A robot vacuum's dust bin has a hinged cover that the owner opens at every emptying, and about 1 kPa of suction must not draw air in past it. The tub's flat rim measures 85.6 mm front to back and 170 across, with 5 mm radii at the front corners and both rear corners cut out by 5.4 mm lengthwise and 21.3 across; the rim is 3 mm wide, 2.8 at the front. When shut, the cover's flat underside stands 1 mm above the rim, and along the sides a rib with a fillet at its root hangs from it, which takes up everything more than 2.9 mm inside the tub's outer edge. 150,000 seals are needed a year.

The seal has to fill a gap of 1 mm round a long rim, and let the cover shut with a light push. Soft foam does this and takes up small warps in both mouldings. It is cut from sheet on a steel rule as one closed ring, because a strip laid round the rim would leave a joint that leaks.

At 1.5 mm thick it is squeezed by 0.5 mm, a third of its height. The band is 1.9 mm wide. Its outer edge lies 0.8 mm inside the tub's, so it doesn't bulge over the rim, and its inner edge lies at 2.7 mm, which keeps it 0.2 mm clear of the fillet beside the cover's rib.

The ring follows the rim round both cut-out corners, so the sealing line is never broken. It is glued to the tub, where the flat rim supports it.

CAD program (CadQuery, mm):

```python
"""Cover seal."""

import math
import cadquery as cq

DRAFT = 0.6
FLOOR_T = 3.5
WALL_R = 1.5
UNDER_Z = 13
FLOOR_Z = UNDER_Z + FLOOR_T
THROAT_X = 9.5
THROAT_Z = 42
THROAT_TILT = 20
SEAL_GAP = 4.5
BIN_REAR = -69.6
BIN_Y = 85
BIN_Z = (FLOOR_Z, 73)
BIN_FRONT_WALL = 2.6
BIN_NOTCH = -64.2, 63.7  # its rear corners make room for the cover's hinge
COVER_SEAL_T = 1.5
COVER_SEAL_INSET = (0.8, 2.7)


def tan(angle):
    return math.tan(math.radians(angle))


def mirrored_prism(corners, height):
    """A prism that is symmetric about x, from the corners (x, y, radius) of its +y half."""
    corners = corners + [(x, -y, r) for x, y, r in reversed(corners)]
    body = cq.Workplane("XY").polyline([(x, y) for x, y, _ in corners]).close().extrude(height)
    for x, y, radius in corners:
        body = body.edges(cq.selectors.NearestToPointSelector((x, y, height / 2))).fillet(radius)
    return body


THROAT = cq.Plane(
    origin=(THROAT_X, 0, THROAT_Z),
    xDir=(0, 1, 0),
    normal=(math.cos(math.radians(THROAT_TILT)), 0, -math.sin(math.radians(THROAT_TILT))),
)  # plane of the suction inlet ahead of the tub, whose sloping front wall is parallel to it
BIN_FACE = THROAT.toWorldCoords((0, 0, -SEAL_GAP))


def bin_front(z):
    return BIN_FACE.x + (z - BIN_FACE.z) * tan(THROAT_TILT)


def bin_plan(z, inset=0):
    """The corners of the tub's outline at a height; it narrows downward."""
    d, (x, y) = inset + (BIN_Z[1] - z) * tan(DRAFT), BIN_NOTCH
    front = bin_front(z) - min(inset, BIN_FRONT_WALL) / math.cos(math.radians(THROAT_TILT))
    return [
        (front, BIN_Y - d, 5 - inset),
        (x + d, BIN_Y - d, 5 - inset),
        (x + d, y - d, 0.5 + inset / 2),
        (BIN_REAR + d, y - d, max(3.5 - inset, WALL_R + 0.1)),
    ]


outer, inner = (mirrored_prism(bin_plan(BIN_Z[1], inset), COVER_SEAL_T) for inset in COVER_SEAL_INSET)

result = outer.cut(inner)
```
